Near each corner of a 2.5 t cart, one rib must both support the deck's edge and give a crane hook its hold. It spans 316 mm from the side of a 120 mm deep beam to the inner face of an 8 mm skirt, under the deck; the skirt has a window 145 wide and 95 high, its top 15 below the deck's underside, with the rib in its middle. A foot on the deck can press 24.5 kN at 279 mm from the beam; when lifting, two of the four hooks may take everything, 12.3 kN each, pulling straight up just outside the skirt, and each hook has a 35 mm throat and is up to 40 mm thick. Outdoor handling is rough, and 400 are needed a year.

The deck load decides the plate. With the deck's own help ignored, 24.5 kN × 279 mm acts on a root 105 mm deep and 15 thick: 6.84 kNm / 27.6 cm³ = 248 MPa. That would yield S235, so I use S355, laser-cut.

The rib deepens from 120 mm at the beam to 200 at the skirt. Its two top corners are sniped by 15 mm to clear the long welds.

A tongue 94 mm high passes through the window and runs on 105 mm past the skirt, since the hook pulls straight up out there. The price is a tongue that sticks out, where it can be knocked or catch a leg, so its outer corners are rounded by 20 mm. It leaves 65 mm of the window open on each side.

A 60 mm hole behind the edge takes the hook's tip and leaves a bar 30 mm wide, which fits the 35 mm throat. The hole's centre lies 45 mm outside the skirt, where a 40 mm hook clears the deck's 5 mm lip by 20 mm and takes the plate in its bowl. With a tongue that ended flush with the skirt, the top of the hole would lie 60 mm inside the skirt's outer face, and the hook would carry on its tip and lever against the deck's edge.

A hook drawn upward bears on the 17 mm of steel above the hole, which sees 12,300 / (17 × 15) = 48 MPa in shear. As a beam held at both sides of the hole, it bends to (12,300 × 60 / 8) / (15 × 17² / 6) = 128 MPa. At the rib's root the lift gives 12.3 kN × 369 mm / 27.6 cm³ = 164 MPa, less than the deck load does. How the hook seats has to be tried in a proof lift.

CAD program (FreeCAD, mm):

```python
"""Lifting plate."""

import FreeCAD as App
import Part
from FreeCAD import Vector

DECK_W = 1600
DECK_LIP = 5
SKIRT_T = 8
SKIRT_X = DECK_W / 2 - DECK_LIP
INSIDE_X = SKIRT_X - SKIRT_T
BEAM_X = 371
BEAM_W = 200
BEAM_H = 120
OUTRIGGER_L = INSIDE_X - BEAM_X - BEAM_W / 2
OUTRIGGER_H, OUTRIGGER_TOE, SNIPE = 200, 50, 15
LIFT_T = 15
LIFT_H = 95
LIFT_TOP = 15
HOOK_D, HOOK_BAR = 60, 30
TONGUE_OUT, TONGUE_R = 105, 20  # past the skirt, so that the hook hangs clear of the deck's edge

RIB_ROOT = [(OUTRIGGER_L - SNIPE, 0), (SNIPE, 0), (0, -SNIPE), (0, -BEAM_H)]  # corners sniped to clear the long welds
RIB_TOE = [(OUTRIGGER_L - OUTRIGGER_TOE, -OUTRIGGER_H), (OUTRIGGER_L, -OUTRIGGER_H)]

edge, top, low = OUTRIGGER_L + SKIRT_T + TONGUE_OUT, -LIFT_TOP - 0.5, -LIFT_TOP - LIFT_H + 0.5
tongue = [(OUTRIGGER_L, low), (edge, low), (edge, top), (OUTRIGGER_L, top)]  # passes through the middle of the window

points = [Vector(x, y, 0) for x, y in [*RIB_ROOT, *RIB_TOE, *tongue]]
plate = Part.Face(Part.makePolygon(points + points[:1])).extrude(Vector(0, 0, LIFT_T))

# the tongue's two outer corners
corners = [
    e for e in plate.Edges
    if abs(e.CenterOfMass.x - edge) < 0.01 and abs(e.CenterOfMass.z - LIFT_T / 2) < 0.01
]
plate = plate.makeFillet(TONGUE_R, corners)

hole = Part.makeCylinder(HOOK_D / 2, LIFT_T + 2, Vector(edge - HOOK_BAR - HOOK_D / 2, (top + low) / 2, -1))
plate = plate.cut(hole)

result = plate
Part.show(result)
```
